- Job: close the air window in the right rear flank of a small drone's shell, let cooling air through, and keep fingers out.
- Datum: the floor under the aircraft's middle; y runs aft, z up.
- Window corners (y, z) in mm: (28.5, 27.9), (42.3, 25.7), (42.2, 21.5), (29.7, 22.1), with 0.5 mm corner radii.
- The shell there is 1.15 mm thick. It leans inward toward the top, some 20 degrees from upright over the window's upper half, and curves out below that to 40 to 50 degrees along the window's lower edge.
- The piece is fitted from inside the shell and must not be able to fall or be pushed outward.
- It should look sunk into the flank, not proud of it.
- Load: finger pressure only. Air at -10 to 40 °C.
- 100,000 a year.

A plug fills the window and a flange behind it stops the piece from coming out. The plug has 0.12 mm of gap all round and ends 0.2 mm under the outer skin, so no edge stands proud. The flange reaches 0.7 mm past the window and is about 1 mm thick. It starts 0.05 mm behind the shell's inner face, which leaves a film for adhesive. Both follow the flank's curve.

Four slots of 1.8 mm, at 3 mm pitch, leave bars of about 1.2 mm. Together they open some 20 mm², and no finger passes 1.8 mm. A frame of about 1 mm stays round them.

The piece is injection moulded in ABS, which bonds well and is stiff enough for bars this short. The slots run straight through sideways, so plain steel forms them.

CAD program (build123d, mm):

```python
"""Right louvre."""

from functools import cache
from build123d import *

SKIN, WALL = 1.15, 1.0  # the two large shells, and the small mouldings
LIP_Z = 23.4
FLARE = [
    (-69, 10.5, 30.0, 13.0, 23.6, 19.0, 23.4, 28, 23.4, LIP_Z),
    (-53, 10.5, 31.0, 13.0, 23.6, 19.0, 23.3, 28, 23.4, LIP_Z),
    (-46, 10.8, 33.5, 13.2, 22.2, 19.0, 22.0, 28, 23.0, LIP_Z),
    (-37, 11.2, 36.2, 13.6, 20.4, 19.0, 19.2, 28, 22.0, LIP_Z),
    (-28, 11.4, 37.1, 13.8, 20.4, 19.0, 19.1, 28, 21.6, LIP_Z),
    (-16, 11.3, 36.8, 14.4, 23.4, 22.5, 20.4, 32, 21.8, 23.2),
    (-6, 11.1, 35.9, 13.5, 28.4, 24.0, 24.6, 35, 22.6, 22.9),
    (0, 11.0, 35.3, 13.2, 29.3, 24.0, 25.5, 35, 22.8, 22.9),
    (6, 10.8, 34.6, 13.3, 28.0, 24.0, 24.6, 35, 22.6, 22.9),
    (16, 10.4, 33.3, 13.9, 23.4, 22.5, 20.6, 32, 21.8, 23.2),
    (30, 9.7, 31.1, 13.4, 21.2, 19.0, 19.2, 28, 21.6, LIP_Z),
    (43, 8.7, 28.9, 12.2, 20.8, 19.0, 19.2, 27, 22.4, LIP_Z),
    (55, 7.7, 26.9, 10.6, 21.2, 18.5, 19.9, 26.5, 23.4, LIP_Z),
    (69, 6.5, 24.6, 9.4, 21.0, 18.0, 20.0, 26, 23.4, LIP_Z),
]
LOUVRE = [(28.5, 27.9), (42.3, 25.7), (42.2, 21.5), (29.7, 22.1)]  # y, z


def smooth(rows, count):
    """Rows at even steps of their first size, on curves that pass through the given rows and never overshoot them."""
    rates = [[(v - u) / (b[0] - a[0]) for u, v in zip(a, b)] for a, b in zip(rows, rows[1:])]
    slopes = [rates[0], *([2 * p * q / (p + q) if p * q > 0 else 0 for p, q in zip(a, b)] for a, b in zip(rates, rates[1:])), rates[-1]]
    out = []
    for i in range(count):
        s = rows[0][0] + (rows[-1][0] - rows[0][0]) * i / (count - 1)
        k = max(j for j in range(len(rows) - 1) if rows[j][0] <= s)
        h = rows[k + 1][0] - rows[k][0]
        t = (s - rows[k][0]) / h
        out.append([(1 + 2 * t) * (1 - t) ** 2 * a + t * (1 - t) ** 2 * h * p + t * t * (3 - 2 * t) * b + t * t * (t - 1) * h * q
                    for a, b, p, q in zip(rows[k], rows[k + 1], slopes[k], slopes[k + 1])])
    return out


def shifted(points, depth):
    """An open polygon moved to its right by depth."""
    normals = [Vector(b[1] - a[1], a[0] - b[0]).normalized() for a, b in zip(points, points[1:])]
    moves = [(p + q) / (1 + p.dot(q)) for p, q in zip([normals[0], *normals], [*normals, normals[-1]])]
    return [(p[0] + depth * m.X, p[1] + depth * m.Y) for p, m in zip(points, moves)]


def fair(points):
    """The fair curve inside a control polygon."""
    return Edge.make_bspline(points, [0, 0, *range(len(points) - 1), *[len(points) - 2] * 2], 2)


def closed(curve, *corners):
    """A curve, closed by straight lines from its end through the corners."""
    path = [curve @ 1, *corners, curve @ 0]
    return Wire([curve, *(Edge.make_line(a, b) for a, b in zip(path, path[1:]))])


def prism(corners, way):
    return Solid.extrude(Face(Wire.make_polygon(corners)), way)


@cache
def flare_body(depth):
    sections = []
    for y, xs, zs, x1, z1, x2, z2, x3, z3, lip in smooth(FLARE, 37):
        fall = Vector(x1 - xs, z1 - zs).normalized() * 2.6
        line = shifted([(-4, zs + 0.5), (xs - 2.2, zs + 0.3), (xs, zs + 0.1), (xs + fall.X, zs + fall.Y), (x1, z1), (x2, z2), (x3, z3), (x3 + 9, lip), (84, lip)], depth)
        sections.append(closed(fair([(x, y, z) for x, z in line]), (line[-1][0], y, 10), (line[0][0], y, 10)))
    return Solid.make_loft(sections)


def louvre_window(grow=0.0):
    outline = Face(Wire.make_polygon([(5, y, z) for y, z in LOUVRE]))
    outline = Face(outline.outer_wire().offset_2d(grow, Kind.INTERSECTION)) if grow else outline
    return Solid.extrude(outline.fillet_2d(0.5 + max(grow, -0.2), outline.vertices()), (13, 0, 0))


@cache
def make_left_louvre():
    """A grille with four slots that fills the window; its flange lies behind the flank."""
    (y0, _), (y1, _) = LOUVRE[:2]
    with BuildPart() as louvre:
        add((louvre_window(-0.12) & flare_body(0.2)) - flare_body(SKIN + WALL + 0.1))
        add((louvre_window(0.7) & flare_body(SKIN + 0.05)) - flare_body(SKIN + WALL + 0.1))
        add([louvre_slot(y0 + 2.75 + k * (y1 - y0 - 1.9) / 4) for k in range(4)], mode=Mode.SUBTRACT)
    return louvre.part


def louvre_slot(y):
    return prism([(4, y + a, z) for a, z in ((-1.3, 29), (0.5, 29), (1.2, 20), (-0.6, 20))], (15, 0, 0)) & louvre_window(-1.1)


result = make_left_louvre().mirror(Plane.YZ)
```
